Both ends of an open AT5 toothed belt, 40 mm wide with steel cords, have to be anchored to a moving saddle, teeth down. One end may pull with up to 2,565 N, the other holds the pretension, and the difference of up to 1,265 N drives the saddle. The anchor drops into a pocket 92.2 × 62.2 mm and 3.6 deep with 4.5 mm corners, long side along the belt, with six M4 threads in its floor: three per side at 35 pitch, the rows 51 apart. The foot of the belt's teeth runs 9 above that floor. A separate cap closes over the belt's back and is held by the same screws. Belts are changed in the field. Make 150 a year.

Belt teeth hold best in their own shape, so a raised strip, 40 wide and 9 high, has grooves for the AT5 teeth milled across it. The grooves' flanks lean 25°, as the teeth's do, so a tooth bears along its whole flank; at 30° the teeth would bear at their tips first, with 0.13 mm more gap at the foot. The grooves are 2.6 wide at the floor and 1.25 deep. Each end lies in nine grooves at 5 mm pitch: 2,565 / 9 = 285 N a tooth. The two ends meet in the middle.

On each side of the strip the plate drops to 6 mm. These flanks take the six screws clear of the belt and give the cap a seat, so the belt needs no holes and a new one is simply laid in.

The outline, 92 × 62 with 5 mm corners, fits the pocket with 0.1 mm a side. The pocket's end wall carries the drive force and the screws only hold the stack down. It is milled from 6061 flat bar; plastic grooves would creep under constant belt tension.

The part in FreeCAD (millimetres):

```python
"""X belt clamp."""

import math
import FreeCAD as App
import Part
from FreeCAD import Vector

BOTH = (-1, 1)
CLEARANCE = {3: 3.4, 4: 4.5, 5: 5.5, 6: 6.6, 8: 9}

BELT_W, BELT_PITCH = 40, 5
GROOVE_H, GROOVE_W, GROOVE_FLANK = 1.25, 2.6, 25  # the flanks lean as the AT5 teeth's do
X_CLAMP_L = 92
CLAMP_W = 62
CLAMP_T = 9
CLAMP_FLANK = 6
CLAMP_R = 5
X_GROOVES = [(k + 0.5) * BELT_PITCH for k in range(9)]
CLAMP_SCREWS = [(k * 35, s * 25.5) for s in BOTH for k in (-1, 0, 1)]


def belt_teeth(length, grooves):
    """The clamp's flanks, and the strip between them that takes the belt's teeth."""
    flare = GROOVE_H * math.tan(math.radians(GROOVE_FLANK))
    strip = Part.makeBox(length, BELT_W, CLAMP_T, Vector(-length / 2, -BELT_W / 2, 0))
    cutters = []
    for x, width in grooves:
        corners = [
            (x - width / 2, CLAMP_T - GROOVE_H),
            (x + width / 2, CLAMP_T - GROOVE_H),
            (x + width / 2 + flare, CLAMP_T),
            (x - width / 2 - flare, CLAMP_T),
        ]
        points = [Vector(px, -BELT_W / 2, pz) for px, pz in corners]
        profile = Part.Face(Part.makePolygon(points + points[:1]))
        cutters.append(profile.extrude(Vector(0, BELT_W, 0)))
    strip = strip.cut(cutters)

    flanks = Part.makeBox(length, CLAMP_W, CLAMP_FLANK, Vector(-length / 2, -CLAMP_W / 2, 0))
    flanks = flanks.makeFillet(CLAMP_R, [e for e in flanks.Edges if e.BoundBox.ZLength > CLAMP_FLANK / 2])
    return strip.fuse(flanks).removeSplitter()


clamp = belt_teeth(X_CLAMP_L, [(s * x, GROOVE_W) for s in BOTH for x in X_GROOVES])
holes = [Part.makeCylinder(CLEARANCE[4] / 2, CLAMP_FLANK, Vector(x, y, 0)) for x, y in CLAMP_SCREWS]
clamp = clamp.cut(holes)

result = clamp
Part.show(result)
```
